- Sits between the adjusting screw and the spring of a hydraulic relief valve, and keeps the oil in the spring chamber from reaching the screw's thread.
- Datum: a shoulder in the housing, where the bore widens from 13.5 to 15 mm. The 15 mm bore is straight to 10.35 mm, then flares to its mouth at 11.2 mm.
- A cap's floor at 15.2 mm is the outer stop and the shoulder the inner one. Between them the part must travel 6.2 mm.
- Spring, on the shoulder's side: 13 mm outside, 7.8 mm inside, up to 570 N. It must be kept central.
- Screw, on the other side: M12 with a flat end.
- Oil at 10 bar, with peaks of 40 bar; the seal is a standard 12 x 2 O-ring.
- 2,000 a year.

The two stops settle the length: 15.2 mm less 6.2 mm of travel leaves a body 9 mm long.

It is a plain round piece that the screw only pushes, so it is turned. Free-cutting steel, left unhardened, is too soft for the inner stop, as the last paragraph shows, so the piece is cut from 16 mm bar of 42CrMo4, bought quenched and tempered to a yield of at least 900 N/mm². The body is 14.92 mm across, a sliding fit in the bore and too wide to pass the shoulder. A pilot 7.5 mm across and 3 mm long centres the spring.

The O-ring's groove has a 12 mm root, which squeezes the 2 mm cord to 1.5 mm, or 25%. It begins only 1.2 mm behind the spring's face. With the screw fully out, the groove's far edge is then at 10.05 mm, still in the straight bore.

The groove is also the weakest section. Spring and 40 bar of oil together push with about 1.3 kN, which is 11 N/mm² on 113 mm². The spring's mean diameter, 10.4 mm, lies inside the root, so the thin lip carries little of the spring's push.

At the inner stop, though, the 1.2 mm lip alone meets the shoulder. A hand on the screw's key easily gives 10 Nm, which pushes with about 6 kN at a friction of 0.15. Less the spring's 0.5 kN, that leaves 5.5 kN on the lip, about 1 mm outside the root, and bends it with about 590 N/mm². Unhardened free-cutting steel yields at about 400, so the lip would fold into the groove, spoil the seal and let the screw set the valve above its highest pressure. The 42CrMo4 holds it 1.5 times over, and yields only at about 15 Nm on the key. A long key can give more than that, so the writer of the valve's instructions is asked to limit the screw to 10 Nm.

CAD program (FreeCAD, mm):

```python
"""Spring follower. Z = 0 is the face that takes the spring and meets the housing's shoulder at the inner stop; Z points to the screw."""

import FreeCAD as App
import Part
from FreeCAD import Vector

SEAL_W = 2.65
CHAMBER_BORE = 15
PILOT_D, PILOT_L, FOLLOWER_L, FOLLOWER_SEAL, FOLLOWER_GROOVE = 7.5, 3, 9, (12, 2), 1.2


def turned(outline):
    """Revolves an outline of (diameter, z) about Z."""
    points = [(0, outline[0][1]), *((d / 2, z) for d, z in outline), (0, outline[-1][1])]
    points.append(points[0])
    half = Part.Face(Part.makePolygon([Vector(x, 0, z) for x, z in points]))
    return half.revolve(Vector(0, 0, 0), Vector(0, 0, 1), 360)


def groove(root, start, width):
    base = Vector(0, 0, start)
    return Part.makeCylinder(root, width, base).cut(Part.makeCylinder(root / 2, width, base))


# Of 42CrMo4, quenched and tempered: at the inner stop the thin lip before the groove takes the screw's push
FOLLOWER = [(PILOT_D - 1, -PILOT_L), (PILOT_D, 0.5 - PILOT_L), (PILOT_D, 0), (CHAMBER_BORE - 0.6, 0),
            (CHAMBER_BORE - 0.08, 0.3), (CHAMBER_BORE - 0.08, FOLLOWER_L)]

result = turned(FOLLOWER).cut(groove(FOLLOWER_SEAL[0], FOLLOWER_GROOVE, SEAL_W))
Part.show(result)
```
